A suction pad hangs on a sprung leg that slides up and down in a guide. This piece is the sliding member, 96 a year.

Heights are from its lower end, in its working position.

- It slides 40 mm down and 55 mm up in two bronze bushes of 29.97 mm bore, at 97 to 117 and 226 to 246 mm.
- A ball joint below, centred 42 mm under the lower end, screws in with an M20 stud. A nut on the stud, 16 mm thick, locks against the lower end.
- A spring stands on the upper bush's flange at 250 mm and is 250 mm long in that position. A cap above it, held by an M16 bolt, hangs its force on this piece.
- A 10 mm cross pin at 163 mm stops the stroke and prevents turning.
- Pull: up to 3.8 kN. Side force at the ball: 0.3 kN.
- Factory dust; greasing is rare.

It is a guide rod with a thread at each end. The spring fixes its length: 250 mm up to the flange plus 250 mm of spring makes 500 mm.

I saw it from 30 mm bright bar in 42CrMo4, drill and tap it, then grind it to 29.87 mm and hard chrome it. With the plating on, about 0.06 mm of play remains in the bushes, and the hard surface stands dust with little grease.

The threads decide the diameter. M20, tapped 45 mm deep, leaves a 5 mm wall. There the pull gives about 10 MPa and the side force another 13. At the lower bush, with the stem fully down, bending reaches about 20 MPa in solid bar.

The top is tapped M16, 36 mm deep. A 10 mm hole at 163 mm takes the cross pin. Slim tapers, 0.4 mm over 2 mm, lead the ends into the bushes.

The model, in FreeCAD:

```python
"""Stem."""

import FreeCAD as App
import Part
from FreeCAD import Vector
from math import radians, tan

M16 = (16, 2)
M20 = (20, 2.5)
GAP = 340  # from the leg's mounting face down to the surface that the pad grips. The heights named _Z start at that face, the solid's at its lower end
STROKE = (-40, 55)
SEAT_T = 20
STOP_PIN = (10, 100)
SLOT_END = 3
SLOT_L = STROKE[1] - STROKE[0] + STOP_PIN[0]
SLOT_Z = -SEAT_T - SLOT_END - SLOT_L / 2
STOP_Z = SLOT_Z - sum(STROKE) / 2
STEM_D = 29.87
STEM_L = 500
STEM_LEAD = (0.4, 2)
STEM_TAPS, STEM_SINK = ((M20, 45, 55), (M16, 36, 44)), 1  # below and above: thread, its depth, the drill's depth; countersunk
BALL_Z = -GAP + 52
NUT_T = 8
NUT_PILOT = (62, 8)
NUT_Z = BALL_Z + 26
STEM_Z = NUT_Z + NUT_T + NUT_PILOT[1]


def core(thread):
    """The tap drill of a thread."""
    return thread[0] - thread[1]


def rod(d, start, end):
    """A round bar between two points."""
    way = end - start
    return Part.makeCylinder(d / 2, way.Length, start, way)


def drilled_hole(shape, d, at, way, depth, point=118):
    """A blind hole with the drill's point."""
    end = at + way * depth
    shape = shape.cut(rod(d, at, end))
    return shape.cut(Part.makeCone(d / 2, 0, d / 2 / tan(radians(point / 2)), end, way))


def blind_tap(shape, tap, at, way, point=118):
    """A tapped blind hole: thread, its depth, the drill's depth."""
    thread, depth, drilled = tap
    shape = shape.cut(rod(thread[0], at, at + way * depth))
    return drilled_hole(shape, core(thread), at, way, drilled, point)


r, tip = STEM_D / 2, STEM_D / 2 - STEM_LEAD[0]
lead = STEM_LEAD[1]
stem = Part.makeCylinder(r, STEM_L - 2 * lead, Vector(0, 0, lead)).multiFuse([
    Part.makeCone(tip, r, lead),
    Part.makeCone(r, tip, lead, Vector(0, 0, STEM_L - lead)),
])
stem = blind_tap(stem, STEM_TAPS[0], Vector(0, 0, 0), Vector(0, 0, 1))
stem = blind_tap(stem, STEM_TAPS[1], Vector(0, 0, STEM_L), Vector(0, 0, -1))

mouths = ((0, STEM_TAPS[0][0][0] / 2), (STEM_L, STEM_TAPS[1][0][0] / 2))  # height, radius
ends = [
    e for e in stem.Edges
    if isinstance(e.Curve, Part.Circle)
    and any(abs(e.CenterOfMass.z - z) < 1e-4 and abs(e.Curve.Radius - radius) < 1e-4 for z, radius in mouths)
]
stem = stem.makeChamfer(STEM_SINK, ends)

stop = STOP_Z - STEM_Z
stem = stem.cut(rod(STOP_PIN[0], Vector(0, -STEM_D, stop), Vector(0, STEM_D, stop)))

result = stem
Part.show(result)
```
